- Seal between the foot of a small tower and the plastic roof of an outdoor robot.
- The foot's underside is flat, 186 × 154. Spacer sleeves hold it 4 mm above the roof. The roof's wall thickness scatters, so the gap does too.
- Datum: tower centre. The four sleeves are 12 across, at (±58, 26) and (±58, -38). They pass through 18 mm holes in the roof, which may slide 3 mm in any direction as it warms.
- Cables pass through a 44 mm hole at the centre.
- Rain stands on the roof. None may reach the five holes.
- One per robot, 150 a year.

Five holes need sealing, and the roof slides under them. I use one whole mat of closed-cell foam instead of a frame round the edge, so water that gets past one place still has to cross more foam.

It is 6 thick and is squeezed to 4. The 2 mm of squeeze takes up the scatter of the roof's wall. The sleeves set the height, so the bolts can't crush it.

The mat is 172 × 140, 7 inside the foot's edge all round. From the rim of an 18 mm roof hole to the mat's edge there are 86 - 58 - 9 = 19 mm of foam, and still 16 after the roof has moved by 3. The sleeve holes are 11.5 for 12 mm sleeves, so the foam grips them. The cable hole is 44, like the roof's. A laser cuts it from sheet without a tool.

The model, in build123d:

```python
"""Tower gasket."""

import math
from build123d import *

def grid(dx, dy, x=0, y=0):
    return [(x + i * dx / 2, y + j * dy / 2) for j in (-1, 1) for i in (-1, 1)]


STRIP = 6
TOWER_BOLTS = grid(116, 64, 0, -6)
TOWER_WAY = 44
STAND = (Align.CENTER, Align.CENTER, Align.MIN)
CUT = Mode.SUBTRACT


def outline(points, inset=0):
    """A face through corners (x, y) or (x, y, radius), drawn in by inset."""
    sense = math.copysign(1, sum(a[0] * b[1] - a[1] * b[0] for a, b in zip(points, points[1:] + points[:1])))
    corners = []
    for a, b, c in zip(points[-1:] + points[:-1], points, points[1:] + points[:1]):
        u, v = ((Vector(q[:2]) - Vector(p[:2])).normalized() for p, q in ((a, b), (b, c)))
        shift = Vector(-u.Y - v.Y, u.X + v.X) * (sense * inset / (1 + u.dot(v)))
        corners.append((Vector(b[:2]) + shift, b[2] - inset * sense * math.copysign(1, u.cross(v).Z) if len(b) > 2 else 0))
    face = Face(Wire.make_polygon([p for p, _ in corners]))
    for point, radius in corners:
        if radius > 0:
            face = face.fillet_2d(radius, [face.vertices().sort_by_distance(point)[0]])
    return face if face.normal_at().Z > 0 else -face


def oblong(w, h, r=0, at=(0, 0)):
    return outline([(at[0] + i * w / 2, at[1] + j * h / 2, r) for i, j in ((-1, -1), (1, -1), (1, 1), (-1, 1))])


def level(z, up=1):
    return Plane((0, 0, z), (up, 0, 0), (0, 0, up))


def on(plane, spots=((0, 0),)):
    return [Location(plane) * Pos(*spot) for spot in spots]


def prism(sketch, z0, z1, plane=Plane.XY, mode=Mode.ADD):
    return extrude(plane.offset(z0) * sketch, amount=z1 - z0, dir=plane.z_dir, mode=mode)


def rod(d, z0, z1, plane=Plane.XY, spots=((0, 0),), mode=Mode.ADD):
    with Locations(*on(plane.offset(z0), spots)):
        Cylinder(d / 2, z1 - z0, align=STAND, mode=mode)


def drill(plane, spots, d, depth):
    rod(d, -depth, 0, plane, spots, CUT)


with BuildPart() as gasket:
    prism(oblong(172, 140, 5), 0, STRIP)
    drill(level(STRIP), TOWER_BOLTS, 11.5, STRIP)
    drill(level(STRIP), [(0, 0)], TOWER_WAY, STRIP)

result = gasket.part
```
